- Covers the upright antenna of a drone's forward radar, and must let its beam out all round.
- Datum: the foot of the radar's housing, on its axis; z up.
- The housing ends in a flat rim at z = 42, 73 mm across. Inside the rim a round lip, 68.8 mm across at its foot and 68.6 mm at its top, stands up to z = 50.
- The antenna is a flat block, 58 x 16 mm with 3 mm corners, and reaches z = 128. Nothing may touch it.
- The joint must keep water out for good; the radar isn't opened in service.
- Full sun, dust, crop chemicals, and wind in flight.
- 40,000 a year.

The cover has to be a plastic, since metal would block the radar, and ASA keeps its strength in the sun. I mould it as a plain round cap with a 2 mm wall all over, so the beam meets the same thickness in every direction.

It is 73 mm across at the foot, flush with the housing's rim, and narrows by 2.4 mm toward the top as draft. The bore at the foot is 69 mm and slides over the 68.8 mm lip. That lip centres the cover and gives the glue a joint 8 mm deep, with no screws near the antenna.

The top is at z = 136, which leaves 6 mm over the antenna. Its corners clear the wall by more than 3 mm. A 6 mm radius rounds the top edge outside, with 4 mm inside.

The part in build123d (millimetres):

```python
"""Radome."""

from build123d import *

WALL = 2.0
RADAR_D = 72
RADAR_H = 136


def outline(corners):
    """A face through (x, y) or (x, y, corner radius)."""
    points = [c[:2] for c in corners]
    turn = sum(a[0] * b[1] - a[1] * b[0] for a, b in zip(points, points[1:] + points[:1]))
    with BuildSketch() as sketch:
        Polygon(*(points if turn > 0 else points[::-1]), align=None)
        for x, y, r in (c for c in corners if len(c) > 2 and c[2] > 0):
            fillet(sketch.vertices().sort_by_distance((x, y, 0))[0], r)
    return sketch.face()


def spun(profile, at=Plane.XY):
    """The profile (r, z) revolved about the plane's z."""
    with BuildPart() as body:
        revolve(Plane.XZ * outline(profile), Axis.Z)
    return body.solid().moved(at.location)


def turned(profile, at=Plane.XY, mode=Mode.ADD):
    add(spun(profile, at), mode=mode)


RADAR_BASE = 42

r = RADAR_D / 2 + 0.5
with BuildPart() as part:
    turned([(r, RADAR_BASE), (r - 1.2, RADAR_H, 6), (0, RADAR_H), (0, RADAR_H - WALL), (r - 1.2 - WALL, RADAR_H - WALL, 4), (r - WALL, RADAR_BASE)])

result = part.part
```
